Design the piece that holds a brake caliper on the steering knuckle of a small delivery vehicle.

Coordinates: the kingpin's axis and the height of the wheel's axle; x forward, y outboard.

- The knuckle is of weldable steel. Its front face is at x = 15, 30 mm wide and 80 mm high.
- The caliper's two M8 threads lie at x = 56, 28 mm above and below the axle. Its foot bears on a plane at y = 3.
- Its hose leaves inboard at x = 78, at axle height.
- At full braking the disc drags the caliper up or down with 2.5 kN, at x = 65 and y = 37.
- The same piece should serve left and right.
- Spray, salt and brake dust.
- 200 a year.

The force acts 37 mm outboard of the knuckle's middle, so it twists the bracket more than it bends it. Twist is 2.5 kN x 37 mm = 92 N·m. At the weld the plate is 64 mm high and 6 mm thick, which gives about 130 MPa in shear; bending adds about 30 MPa. Together that is near 230 MPa, so I take S355 instead of S235, which would have nothing in hand.

The bracket is a flat laser-cut plate, welded by its straight edge to the knuckle's front. Its height grows to 75 mm at the caliper, so that metal surrounds both 8.5 mm holes. Between them the front edge is cut back to x = 52, which leaves 26 mm to the hose's axis, and 22 mm at the corners beside the cut, for its fitting.

The outline is symmetrical about the axle's height and the plate is flat, so it can be turned over for the other side. Bracket and knuckle are zinc-plated after welding.

CAD program (CadQuery, mm):

```python
"""Caliper bracket. Welded to the front of the knuckle. The origin is the brief's, but x points to the rear, so the bracket lies at negative x."""

import cadquery as cq

KNUCKLE = 30

CALIPER_BRACKET_T = 6
CALIPER_SCREWS = [(-56, -28), (-56, 28)]

x, z = CALIPER_SCREWS[1]
half = [(-KNUCKLE / 2, z + 4), (x - 10, z + 11, 9), (x - 10, z - 10, 6), (x + 4, z - 16, 8)]
points = half + [(p[0], -p[1], *p[2:]) for p in half[::-1]]

bracket = (
    cq.Workplane("XZ")
    .polyline([p[:2] for p in points])
    .close()
    .extrude(CALIPER_BRACKET_T / 2, both=True)
)
for u, v, *radius in points:
    if radius:
        bracket = bracket.edges(cq.selectors.NearestToPointSelector((u, 0, v))).fillet(radius[0])

screw_holes = (
    cq.Workplane("XZ")
    .pushPoints(CALIPER_SCREWS)
    .circle(8.5 / 2)
    .extrude(CALIPER_BRACKET_T, both=True)
)

result = bracket.cut(screw_holes)
```
